This winch drum winds the 3 mm wire rope that lifts the blade of a plastering robot; 200 a year. It sits on a 20 mm shaft with a 6 × 6 × 50 mm key, between a shoulder and a bearing's inner ring, 27 mm outside, 94 mm from it. The shaft turns at 100 rpm and gives 26.7 N m when running; the rope must run at 0.25 m/s or more, with at least 890 N. Its pull is limited to 1,000 N. It winds 2,875 mm in one layer, and five turns must always stay on. The next sheave is 780 mm above, 50 mm from the shoulder, and the rope may lean 2°. A plate lies 50 mm from the axis. The rope's end carries a ferrule of 6.5 × 12 mm.

Speed asks for a pitch radius of at least 24 mm, and pull for at most 26.7 / 890 = 30 mm. I take 29 mm: a 55 mm barrel, 0.30 m/s and 920 N.

One turn takes 182 mm, so the travel needs 15.8 turns. With six dead turns that is 22 × 3 = 66 mm of barrel, and I leave 76 mm between the flanges. These are 92 mm across and clear the plate by 4 mm. A 25 mm hub meets the bearing ring.

The drum is turned from 6061, and its keyway is broached. In a hub as wide as the bearing ring, 27 mm, the keyway would leave a skin of only 0.4 to 0.7 mm, and the broach would tear it. At 25 mm the keyway runs out open through the hub. At 1,000 N the key's side sees 29 N m / 10 mm / (2.5 × 44 mm²) = 26 MPa.

The ferrule lies in a 7 mm cross pocket that narrows to 4 mm. Without help from the dead turns its floor would see about 49 MPa on average. The pocket lies opposite the keyway and leaves 3.5 mm of wall to the bore. An M5 set screw holds the ferrule when the rope is slack.

The model, in CadQuery:

```python
"""Drum. z runs along the shaft: its shoulder is at z = 14, the bearing's inner ring at z = -80."""

import cadquery as cq

DRUM_D = 55
DRUM_FLANGE = 92
DRUM_CHEEK = 5
DRUM_LEFT = -72
DRUM_RIGHT = 14
DRUM_HUB = -80
ANCHOR_X = 5
ANCHOR_R = 17
ANCHOR_HOLE = 4
POCKET_D = 7
POCKET_FLOOR = 5

DRUM_PROFILE = [
    (10.5, DRUM_HUB), (12.5, DRUM_HUB), (12.5, DRUM_LEFT), (DRUM_FLANGE / 2 - 1, DRUM_LEFT), (DRUM_FLANGE / 2, DRUM_LEFT + 1), (DRUM_FLANGE / 2, DRUM_LEFT + DRUM_CHEEK), (DRUM_D / 2, DRUM_LEFT + DRUM_CHEEK),
    (DRUM_D / 2, DRUM_RIGHT - DRUM_CHEEK), (DRUM_FLANGE / 2, DRUM_RIGHT - DRUM_CHEEK), (DRUM_FLANGE / 2, DRUM_RIGHT - 1), (DRUM_FLANGE / 2 - 1, DRUM_RIGHT), (10.5, DRUM_RIGHT), (10, DRUM_RIGHT - 0.5), (10, DRUM_HUB + 0.5),
]
DRUM_KEYWAY = 12.8

drum = cq.Workplane("XZ").polyline(DRUM_PROFILE).close().revolve(360, (0, 0, 0), (0, 1, 0))

# runs out open through the hub
keyway = (
    cq.Workplane("XY", origin=(0, 0, DRUM_HUB))
    .box(DRUM_KEYWAY, 6, DRUM_RIGHT - DRUM_HUB, centered=(False, True, False))
)

pocket = (
    cq.Workplane("XY", origin=(-ANCHOR_R, POCKET_FLOOR, ANCHOR_X))
    .polyline([
        (0, DRUM_D), (ANCHOR_HOLE / 2, DRUM_D), (ANCHOR_HOLE / 2, 0.3 * (POCKET_D - ANCHOR_HOLE)),
        (POCKET_D / 2, 0), (POCKET_D / 2, -DRUM_D), (0, -DRUM_D),
    ])
    .close()
    .revolve(360, (0, 0, 0), (0, 1, 0))
)

# M5, tapped right through into the pocket
screw = (
    cq.Workplane("YZ", origin=(-DRUM_D / 2, 0, ANCHOR_X))
    .circle(5 / 2)
    .extrude(DRUM_D / 2 - ANCHOR_R)
)

result = drum.cut(keyway).cut(pocket).cut(screw)
```
